- Carries the right-hand pivot of the handle by which staff push a robot.
- Datum: the pivot's axis, which lies across the robot, 36 above the deck; y to the rear.
- A 16 axle enters from the outside. Its shank is 19 long, and a screw and washer at the inner end draw it tight against the block.
- The deck has M6 threads at y = −22 and 36, in an 8 mm plate under 2 mm of cover sheet.
- The column's rear face is 33 ahead of the axis.
- Load: half of a 200 N push or pull, so 100 N at the axle, and about 10 N m of friction from the handle's clamp.
- Wiped with disinfectant. Yearly: 15.

The axle's shank is 19 long and must be clamped, so the block is 20 thick: the screw then pulls on the block and not on the shank's end. It is a plain cuboid milled from 6061-T6 and anodised, with a 16 bore across it.

It is 74 long, from 30 ahead of the axis, which clears the column by 3, to 44 behind. It is 68 high, which leaves 24 of metal above the bore.

Two upright 6.6 holes pass either side of the bore. Their 11 counterbores are 18 deep, so M6 × 60 screws hide their heads and fill the deck's 8 of thread. At the foot, 100 N × 36 mm plus 10 N m is 13.6 N m. Over the front screw's lever of 66 that is about 210 N, little for an M6.

The part in FreeCAD (millimetres):

```python
"""Pivot block. The right one."""

import FreeCAD as App
import Part
from FreeCAD import Vector

CLEAR = {3: 3.4, 4: 4.5, 5: 5.5, 6: 6.6, 8: 9}
DECK_Z = 470
PIVOT_Z = 506
PIVOT_BLOCK = (20, 74, 68)
PIVOT_BLOCK_Y = 7
PIVOT_SCREW_Y = (-22, 36)
AXLE_D = 16
X, Z = Vector(1, 0, 0), Vector(0, 0, 1)

BLOCK_FOOT = DECK_Z - PIVOT_Z


def block_body():
    """About the pivot."""
    t, length, height = PIVOT_BLOCK
    top = BLOCK_FOOT + height
    body = Part.makeBox(t, length, height, Vector(-t / 2, PIVOT_BLOCK_Y - length / 2, BLOCK_FOOT))
    holes = [Part.makeCylinder(AXLE_D / 2, t, Vector(-t / 2, 0, 0), X)]
    for y in PIVOT_SCREW_Y:
        holes.append(Part.makeCylinder(CLEAR[6] / 2, height, Vector(0, y, BLOCK_FOOT), Z))
        holes.append(Part.makeCylinder(11 / 2, 18, Vector(0, y, top - 18), Z))
    for hole in holes:
        body = body.cut(hole)
    return body.removeSplitter()


result = block_body()
Part.show(result)
```
